Needed: the first pinion of a small toy gearbox, fixed on the motor's shaft. Each toy has two, so 200,000 a year.

Datum: the motor's front face; distances along the shaft, in mm.

- The shaft is 2 across, knurled, and ends at 9.4. A bearing boss, 6.15 across, surrounds it up to 1.6.
- The mating gear has 28 teeth, module 0.5, 20 degrees, profile shift −0.3. It lies from 4.5 to 7, with its axis 9.05 from the shaft's. Reduction 3.5:1.
- The motor is fitted with the pinion already on it, through a 6.25 hole in the housing.
- Free length: up to 14.
- Torque 0.9 mN m at most; 9,000 rpm.
- The pinion must not creep along the shaft or slip, and should be quiet.

A reduction of 3.5:1 against 28 teeth means 8 teeth. With a +0.3 profile shift, which strengthens the roots of so small a gear, it is 5.2 mm across and passes the 6.25 mm hole.

The teeth carry hardly any load: 0.9 mN m at a 2 mm radius is 0.45 N. The grip on the shaft decides the length instead. The mating gear is only 2.5 mm wide, but the pinion is 6.5 mm long, so that, past the 0.3 mm chamfer, over 5 mm of its 1.97 mm bore holds the knurled shaft.

The bore is blind. The pinion is pressed on until its 0.9 mm floor meets the shaft's end, which sets its place without a gauge and stops it from creeping towards the motor. A small chamfer leads the shaft in.

Acetal runs quietly at 9,000 rpm. The closed end also gives the injection mould a place for a central gate, so the teeth fill evenly.

The part in CadQuery (millimetres):

```python
"""Motor pinion. Its shaft lies on the z axis, pointing to +z; the motor's front face is at z = 10.5 (MOTOR_X)."""

import math
import cadquery as cq

TIGHT = 0.03
MODULE = 0.5
SHIFT = 0.3
BACKLASH = 0.04
PINION_ADDENDUM = 0.92  # in modules: no pointed teeth; contact ratio 1.23 or more, and 1.1 with the bearings' play taken up
STAGES = ((9, 36), (9, 32), (8, 28))  # pinion and wheel, from the axle to the motor
MOTOR_X = 10.5
MOTOR_SHAFT_D = 2
MOTOR_SHAFT = 9.4
PINION_X = (14.3, MOTOR_X + MOTOR_SHAFT + 0.9)


def polar(r, degrees):
    return (r * math.cos(math.radians(degrees)), r * math.sin(math.radians(degrees)))


def teeth(count, z, shift):
    """The outline of an involute spur gear, 20 degrees, with a tooth on +x."""
    pitch, pressure = MODULE * count / 2, math.radians(20)
    base = pitch * math.cos(pressure)
    root = pitch - MODULE * (1.25 - shift)
    tip = pitch + MODULE * (PINION_ADDENDUM + shift)

    def involute(a):
        return math.tan(a) - a

    def half(r):
        thickness = MODULE * (math.pi / 2 + 2 * shift * math.tan(pressure)) - BACKLASH
        return math.degrees(thickness / (2 * pitch) + involute(pressure) - involute(math.acos(min(base / r, 1))))

    radii = [base + (tip - base) * f for f in (0, 0.15, 0.45, 1)]
    outline = cq.Workplane("XY", origin=(0, 0, z)).moveTo(*polar(root, half(base) - 360 / count))
    for k in range(count):
        a = 360 * k / count
        rising = [polar(r, a - half(r)) for r in radii]
        falling = [polar(r, a + half(r)) for r in reversed(radii)]
        outline = (
            outline.lineTo(*polar(root, a - half(base)))
            .lineTo(*rising[0])
            .spline(rising[1:], includeCurrent=True)
            .lineTo(*falling[0])
            .spline(falling[1:], includeCurrent=True)
            .lineTo(*polar(root, a + half(base)))
        )
    return outline.close()


def gear_bore(d, z0, z1):
    return (
        cq.Workplane("XZ")
        .polyline([(0, z0), (d / 2 + 0.2, z0), (d / 2, z0 + 0.3), (d / 2, z1), (0, z1)])
        .close()
        .revolve(360, (0, 0), (0, 1))
    )


def make_motor_pinion():
    gear = teeth(STAGES[2][0], PINION_X[0], SHIFT).extrude(PINION_X[1] - PINION_X[0])
    return gear.cut(gear_bore(MOTOR_SHAFT_D - TIGHT, PINION_X[0], MOTOR_X + MOTOR_SHAFT))  # blind: it is pressed on to the shaft's end


result = make_motor_pinion()
```
